On a seabed crawler, a gearmotor sticks out of the back of an oil-filled gear case, and this part encloses it in the same oil, 0.3 bar above the sea around it. From the case's back face the gearmotor is 62 mm across for 84 mm, then 45 mm across to 203 mm, with leads leaving its tail. The face has an O-ring groove from 66.1 to 70.3 mm diameter round the motor's axis, and four M4 threads at ±39 mm across and ±16 mm up. Oil comes through the face just outside the gearhead's rim. A hose fitting with an M10 x 1 stud, 7 mm long, goes in the far end on the axis. The part passes through a frame window whose nearest edges are 37 mm above and 38 mm below the axis, and may be 250 mm deep. Sixteen are needed a year.

The oil leaves only 0.3 bar across the wall: 0.03 × 32 / 4 = 0.24 MPa. Strength therefore doesn't set the section, and I turn it from 6061 bar with 4 mm walls.

The bore follows the motor in two steps, 64 mm and then 50 mm. That leaves 1 mm round the gearhead for oil to pass and 2.5 mm round the motor, without carrying needless oil. The inside is 218 mm deep, so the leads have 15 mm behind the motor to turn into the hose. The end is 8 mm thick, enough for the whole M10 x 1 stud.

The flange is 96 mm across and 8 mm thick to reach the M4 screws. Milled flats bring it down to 72 mm in height. It then passes the window with 1 mm to spare above, and still covers the O-ring groove by 0.85 mm at the flats.

CAD program (CadQuery, mm):

```python
"""Motor can."""

import cadquery as cq

GEARMOTOR = dict(d=62, head=96, sunk=12)
MOTOR_CAN = dict(d=72, tail_d=58, length=226, flange_d=96, flange_t=8)
MOTOR_CAN_SCREWS = [(x, y) for x in (-39, 39) for y in (-16, 16)]
CLEAR = {2.5: 2.9, 3: 3.4, 4: 4.5, 5: 5.5, 6: 6.6, 8: 9, 10: 11}

c, g = MOTOR_CAN, GEARMOTOR
head, deep = g["head"] - g["sunk"] + 4, c["length"] - 8
bore_r = (g["d"] + 2) / 2
body_r, tail_r, flange_r = c["d"] / 2, c["tail_d"] / 2, c["flange_d"] / 2

# The section of a turned piece as (radius, z), chamfers included
half_section = [
    (bore_r, 0.5),
    (bore_r + 0.5, 0),
    (flange_r - 0.5, 0),
    (flange_r, 0.5),
    (flange_r, c["flange_t"] - 0.5),
    (flange_r - 0.5, c["flange_t"]),
    (body_r, c["flange_t"]),
    (body_r, head + 5 - 2),
    (body_r - 2, head + 5),
    (tail_r, head + 5),
    (tail_r, c["length"] - 3),
    (tail_r - 3, c["length"]),
    (10 / 2, c["length"]),
    (10 / 2, deep),
    (50 / 2, deep),
    (50 / 2, head),
    (bore_r, head),
]
can = cq.Workplane("XZ").polyline(half_section).close().revolve(360, (0, 0, 0), (0, 1, 0))

# flats pass the frame's window
flats = (
    cq.Workplane("XY")
    .pushPoints([(0, c["d"]), (0, -c["d"])])
    .box(c["flange_d"], c["d"], c["flange_t"], centered=(True, True, False))
)
can = can.cut(flats)

screws = (
    cq.Workplane("XY")
    .pushPoints(MOTOR_CAN_SCREWS)
    .circle(CLEAR[4] / 2)
    .extrude(c["flange_t"])
)
can = can.cut(screws)

result = can
```
